- Brings 180 A through a case wall, from a cable clamp outside to a busbar inside. 100,000 a year.
- Datum: outer face of the wall, x outward; z from the mounting plane; mm.
- Inside: the busbar lies on top, its underside at z 12, with 4.8 holes at x −21 and −33 for M4 screws put in from above. No nut can be held below.
- Through the wall: an insulator with a slot 14.1 × 4.1, z 8 to 12, as far out as x 3.35. The bar is pushed in from outside and sealed.
- Outside: a steel clamp frame, 14 long and 18.4 wide, window 14.6 wide, centred at x 16.5. It must not slide off the end.
- The clamp's screw ends 23 above the bar on a conductor 7.5 high, and a rubber cover's inside is at z 34.1.

Cable and busbar want different heights. If the bar ran straight at z 12, the clamp's screw would end at 35.0 mm, above the cover's 34.1. So I step the bar down by 1.5 mm over 6 mm of length, just outside the wall, and the screw ends at 33.5.

The section is 14 × 4 mm copper: 180 / 56 = 3.2 A/mm², and 4.5 beside the screw holes. Those are tapped M4 in the bar itself, nearly six turns in 4 mm, as no nut can be reached.

The outer end is a T head, 18.4 mm wide and 4 mm long. It starts 0.3 mm beyond the clamp frame and keeps it on. The tail is plain, so it passes through frame and slot from outside.

The bar is blanked across the strip, joggled in the press, tapped, tumbled and tinned. Corners are rounded to 1 mm.

The part in FreeCAD (millimetres):

```python
"""Input bar. Here z 0 is the underside of its tail, 8 mm above the mounting plane; x is as in the brief."""

import math

import FreeCAD as App
import Part
from FreeCAD import Vector

FOAM_FITTED = 1.35
PLASTIC = 2
BACK = FOAM_FITTED + PLASTIC
BUS_T = 4
IN_BAR_W = 14
IN_HEAD = (4, 18.4)
JOGGLE = (6, 1.5)
IN_SCREW_X = 16.5
IN_BOLT_XS = (-21, -33)
IN_CAGE = dict(xs=(-7, 7))
IN_CAGE_PLAY = 0.3


def both_sides(half):
    return [*[(x, -y) for x, y in half], *half[::-1]]


def input_blank():
    """The input bar's plan; its T head keeps the cage on"""
    neck = IN_SCREW_X + IN_CAGE["xs"][1] + IN_CAGE_PLAY
    half = [(IN_BOLT_XS[1] - 6, IN_BAR_W / 2), (neck, IN_BAR_W / 2), (neck, IN_HEAD[1] / 2), (neck + IN_HEAD[0], IN_HEAD[1] / 2)]
    points = [Vector(x, y, -BUS_T) for x, y in both_sides(half)]
    outline = Part.makePolygon(points + points[:1])
    blank = Part.Face(outline).extrude(Vector(0, 0, 2 * BUS_T))
    blank = blank.makeFillet(1, [e for e in blank.Edges if e.BoundBox.ZLength > BUS_T])
    holes = [Part.makeCylinder(2, 4 * BUS_T, Vector(x, 0, -2 * BUS_T)) for x in IN_BOLT_XS]
    return blank.cut(holes)


def joggled(reach):
    """Strip that steps down just outside the input's flange, so that the boot passes over the screws"""
    length, drop = JOGGLE
    slope = 2 * math.atan(drop / length)  # steepest, halfway down
    radius = length / 2 / math.sin(slope)
    inner, outer = radius - BUS_T / 2, radius + BUS_T / 2
    y = -reach / 2

    def line(x1, z1, x2, z2):
        return Part.LineSegment(Vector(x1, y, z1), Vector(x2, y, z2)).toShape()

    def upper_bend(r):
        x, z = BACK, BUS_T / 2 - radius
        return Part.Arc(*[Vector(x + r * math.sin(a), y, z + r * math.cos(a)) for a in (0, slope / 2, slope)]).toShape()

    def lower_bend(r):
        x, z = BACK + length, BUS_T / 2 - drop + radius
        return Part.Arc(*[Vector(x - r * math.sin(a), y, z - r * math.cos(a)) for a in (slope, slope / 2, 0)]).toShape()

    profile = Part.Wire([
        line(-reach, BUS_T, BACK, BUS_T),
        upper_bend(outer),
        lower_bend(inner),
        line(BACK + length, BUS_T - drop, reach, BUS_T - drop),
        line(reach, BUS_T - drop, reach, -drop),
        line(reach, -drop, BACK + length, -drop),
        lower_bend(outer),
        upper_bend(inner),
        line(BACK, 0, -reach, 0),
        line(-reach, 0, -reach, BUS_T),
    ])
    return Part.Face(profile).extrude(Vector(0, reach, 0))


result = input_blank().common(joggled(60))
Part.show(result)
```
